The wrist of a robot's arm pitches in a fork, and this is one side of it; the same piece must serve left and right. Datum is the pitch axis, measuring back toward the forearm.

At the axis it bolts to a 27 mm round spacer on the servo's horn, with four M3 on an 18 circle at 45°. At the rear it lies against the edge of a base plate 8 thick and 40 high, spanning 91 to 99, with M4 threads at 95, 12 above and below the centreline. A camera bracket screws on from outside with two M4, at 36 and 54 on the centreline.

The servo peaks at 16 N m over both sides. Hand and load together weigh 4.8 kg. Outdoor use. Two a year.

All the joints lie in one plane, so a flat plate will do: 5 mm 6061, laser-cut and then tapped. Being flat and symmetrical, it serves on either side.

It is as high as the base, 40, at the rear and tapers to a radius of 15 round the pitch axis, where the horn screws need no more. The weakest section is the neck just behind the horn screws, 31 high. Half the servo's peak and half the weight make about 8.2 N m there, and its 820 mm³ makes that 10 MPa. A 20 mm window 76 behind the axis leaves a stronger section, 1,170 mm³.

Stiffness and threads set the thickness instead. The camera bracket's M4 screws cut straight into the plate, and 5 mm gives them seven turns. The horn and base holes are plain, 3.4 and 4.5. Each base screw carries about 430 N by friction.

The part in build123d (millimetres):

```python
"""Fork cheek."""

import math
from functools import cache
from build123d import *

CLEAR = {3: 3.4, 4: 4.5, 5: 5.5, 6: 6.6, 8: 9}  # clearance holes
FOREARM = 360
ROLL_S = 218
ROLL_L = 36
ROLL_FLANGE = (44, 6)
FORK_S = ROLL_S + ROLL_L + 1 + ROLL_FLANGE[1]
FORK_H = 40
FORK_T = 8
FORK_SCREWS = 24
CHEEK_T = 5
CHEEK_R = 15
HORN_CIRCLE = 18
BRACKET_SCREWS = ((-36, 0), (-54, 0))
SIDES = (1, -1)
CUT = Mode.SUBTRACT


def polar(r, angle):
    return Vector(r, 0).rotate(Axis.Z, angle)


def circle_of(d, count, start=0):
    return [tuple(polar(d / 2, start + k * 360 / count))[:2] for k in range(count)]


def above(points, z):
    """Mouths of holes, or seats of screws, that face up."""
    return [Pos(x, y, z) for x, y, *_ in points]


def through(points, d, z=0):
    with Locations(*above(points, z)):
        Hole(d / 2)


def loop(r1, r2, span):
    """Two circles on the x axis with their tangents."""
    lean = math.degrees(math.asin((r1 - r2) / span))
    far, up, down = Vector(span, 0), polar(1, 90 - lean), polar(1, lean - 90)
    return Face(Wire([Edge.make_line(down * r1, far + down * r2), Edge.make_three_point_arc(far + down * r2, (span + r2, 0), far + up * r2),
                      Edge.make_line(far + up * r2, up * r1), Edge.make_three_point_arc(up * r1, (-r1, 0), down * r1)]))


HORN_HOLES = circle_of(HORN_CIRCLE, 4, 45)
CHEEK_SCREWS = [(FORK_S + FORK_T / 2 - FOREARM, s * FORK_SCREWS / 2) for s in SIDES]


@cache
def make_fork_cheek():
    with BuildPart() as cheek:
        with BuildSketch():
            add(Pos(-60, 0) * loop(FORK_H / 2, CHEEK_R, 60))
            with Locations((FORK_S - FOREARM, 0)):
                Rectangle(FOREARM - FORK_S - 60, FORK_H, align=(Align.MIN, Align.CENTER))
            with Locations((-76, 0)):
                Circle(10, mode=CUT)
        extrude(amount=CHEEK_T)
        through(HORN_HOLES, CLEAR[3])
        through(CHEEK_SCREWS, CLEAR[4])
        through(BRACKET_SCREWS, 4)
    return cheek.part


result = make_fork_cheek()
```
